When a telescopic lifting arm is fully out, rubber buffers on the inner tube land on two fixed blocks inside the outer tube. Please design that block; 50 a year.

The outer tube is aluminium with a 6 mm wall. Take its inner side face as datum. The buffer is 20 mm in diameter and comes straight down, with its axis 13 mm from that face. The inner tube slides past 24 mm from the face and must not be touched. A guide block ends 15 mm to one side of the buffer's axis.

Allow 800 N downward on each. On the outside of the tube another stop passes only 2 mm away, so nothing may stand proud there. The block must come off again for service.

A plain block does this. A piece of 20 mm square bar, 40 mm long, stands upright against the wall, so its sawn end is the landing face. It reaches 20 mm from the wall and leaves 4 mm to the sliding tube. The buffer covers 3 to 23 mm from the wall, so 17 of its 20 mm land on metal. Sideways the bar is as wide as the buffer and stays 5 mm clear of the guide block.

Nothing may stand proud outside, so the screws must be countersunk in the tube and the threads belong in the block: two M6, 20 mm apart, right through. The load acts 13 mm off the wall, 800 × 13 = 10.4 Nm. Prying about the block's lower edge, 30 mm below the upper screw, that pulls the screw with some 300 N.

6061-T6 is ample for these forces. Sawing, drilling and tapping are all it needs, then tumbling and black anodising.

The model, in FreeCAD:

```python
"""Anvil, lying on its back: z = 0 is the face against the tube's wall, and X runs up the wall."""

import FreeCAD as App
import Part
from FreeCAD import Vector

UP = Vector(0, 0, 1)
LUG_L = 20
LUG_H = 20
ANVIL_L = 40

ANVIL_THREADS = [Part.makeCylinder(6 / 2, LUG_H, Vector(x, 0, 0), UP) for x in (-ANVIL_L / 4, ANVIL_L / 4)]

plate = Part.makeBox(ANVIL_L, LUG_L, LUG_H, Vector(-ANVIL_L / 2, -LUG_L / 2, 0))

result = plate.cut(ANVIL_THREADS)
Part.show(result)
```
